Each end of an AA cell in a toy's battery bay needs a contact. One shape should serve the plus and the minus ends.
- Datum: the bay's floor and end wall. The cell's axis is 7.2 mm above the floor.
- A groove against the end wall, 13.3 mm wide and 0.8 deep, is open at the top. Lips 1.1 mm thick hold the contact in it, with a 10 mm window between them.
- Plus end: the cell's button, up to 5.5 mm across and at least 1 mm proud, must touch. The flat end of a reversed cell, resting on the lips, must not.
- Minus end: a coil spring with a 3.6 mm bore is soldered on and needs centring.
- The floor is 1.6 mm thick, with a slot of 0.8 x 3.2 mm. A lead or fuse is soldered on behind it.
- Current: 0.3 A, 1 A at the start.
- Number: 800,000 a year, four per toy.

At 800,000 a year a stamping from strip is the obvious form. Brass C260 conducts well, solders easily and bends without cracking; nickel plating keeps the contact face clean.

The plate is 13 × 13 mm and 0.4 mm thick, so it slides freely into the groove. Its upper corners are rounded.

One embossed pip, 7.2 mm up on the cell's axis, does both jobs. It stands 0.8 mm proud, so its top is 1.2 mm from the end wall, while the lips reach 1.9. A cell's button comes 1 mm or more through the window and touches; a flat end stops 0.7 mm short, or 0.3 if the plate lies forward. At the minus end the pip's 3.5 mm base centres the spring's 3.6 mm bore.

A tag 3 mm wide and 8 mm long passes through the floor's slot. Bent by 45 degrees behind it, the tag locks the plate in place. It also stands clear of the plastic, so that a lead can be soldered on without melting the bay.

The part in build123d (millimetres):

```python
"""End contact."""

import math
from build123d import *

WALL = 1.6
CELL_Y = 32.6
CELL_PITCH = 16
BAY_FLOOR_Y = 25.4
CONTACT_THICK = 0.4
CONTACT_SIZE = 13
CONTACT_PIP = (1.9, 0.8)  # top and height: it meets a cell's plus, or centres a spring
CONTACT_TAG, CONTACT_BEND = 3, 0.3  # width, bend radius
CONTACT_TAGS = {1: (8, 45), 2: (5, -90)}  # flat length and bend, by the number of cells that a contact serves: this one's tag stands off the plastic to be soldered; the entry for 2 is a wider contact's, and is not used here


def outline(points, inset=0, level=0):
    """A wire through anticlockwise (u, v, corner radius) points, moved inward by inset."""
    corners = [Vector(u, v, level) for u, v, _ in points]
    ways = [(b - a).normalized() for a, b in zip(corners, corners[1:] + corners[:1])]
    bends = []
    for k, corner in enumerate(corners):
        a, b = ways[k - 1], ways[k]
        turn, inward = math.atan2(a.cross(b).Z, a.dot(b)), Vector(0, 0, 1).cross(a + b).normalized()
        corner += inward * (inset / math.cos(turn / 2))
        radius = points[k][2] and max(points[k][2] - math.copysign(1, turn) * inset, 0.3)
        reach = radius * abs(math.tan(turn / 2))
        bends.append((corner - a * reach, corner + inward * math.copysign(radius / math.cos(turn / 2) - radius, turn), corner + b * reach))
    edges = []
    for bend, following, (_, _, radius) in zip(bends, bends[1:] + bends[:1], points):
        if radius:
            edges.append(Edge.make_three_point_arc(*bend))
        edges.append(Edge.make_line(bend[2], following[0]))
    return Wire(edges)


def block(x0, x1, y0, y1, z0, z1):
    return Solid.make_box(abs(x1 - x0), abs(y1 - y0), abs(z1 - z0), Plane((min(x0, x1), min(y0, y1), min(z0, z1))))


def contact_width(cells):
    return CONTACT_SIZE + (cells - 1) * CELL_PITCH


def contact_stations(cells):
    """Where the cells' axes meet the plate."""
    return [((k - (cells - 1) / 2) * CELL_PITCH, CELL_Y - BAY_FLOOR_Y) for k in range(cells)]


def contact_outline(cells):
    """The plate stands on y = 0, and a tag for each cell hangs under it."""
    side, length = contact_width(cells) / 2, CONTACT_TAGS[cells][0]
    tags = [(x + u * CONTACT_TAG / 2, v, r) for x, _ in contact_stations(cells) for u, v, r in ((-1, 0, 0.2), (-1, -length, 0.3), (1, -length, 0.3), (1, 0, 0.2))]
    return [(-side, 0, 0.5), *tags, (side, 0, 0.5), (side, CONTACT_SIZE, 1.5), (-side, CONTACT_SIZE, 1.5)]


def contact_blank(cells):
    top, height = CONTACT_PIP[0] / 2, CONTACT_PIP[1]
    with BuildPart() as blank:
        with BuildSketch():
            add(Face(outline(contact_outline(cells))))
        extrude(amount=CONTACT_THICK)
        for level, mode in ((CONTACT_THICK, Mode.ADD), (0, Mode.SUBTRACT)):  # embossed pips
            with Locations([(x, y, level) for x, y in contact_stations(cells)]):
                Cone(top + height, top, height, align=(Align.CENTER, Align.CENTER, Align.MIN), mode=mode)
    return blank.part


def tag_bend(cells, x=0):
    """Where a tag's bend begins behind the bay's floor, the bend's axis and angle, and the length of the straight end."""
    length, angle = CONTACT_TAGS[cells]
    straight, level, way = (WALL, -CONTACT_BEND, 1) if angle > 0 else (WALL + 0.02 - CONTACT_BEND, CONTACT_THICK + CONTACT_BEND, -1)
    return straight, Axis((x, -straight, level), (way, 0, 0)), abs(angle), length - straight - math.radians(abs(angle)) * (CONTACT_BEND + CONTACT_THICK / 2)


cells = 1

with BuildPart() as part:
    add(contact_blank(cells))
    for x, _ in contact_stations(cells):
        straight, axis, angle, leg = tag_bend(cells, x)
        add(block(x - CONTACT_TAG, x + CONTACT_TAG, -straight, -CONTACT_SIZE, -1, 1), mode=Mode.SUBTRACT)
        with BuildSketch(Plane.XZ.offset(straight)) as root:
            with Locations((x, CONTACT_THICK / 2)):
                Rectangle(CONTACT_TAG, CONTACT_THICK)
        revolve(axis=axis, revolution_arc=angle)
        extrude(root.face().moved(Plane.XZ.offset(straight).location).rotate(axis, angle), leg)

result = part.part
```
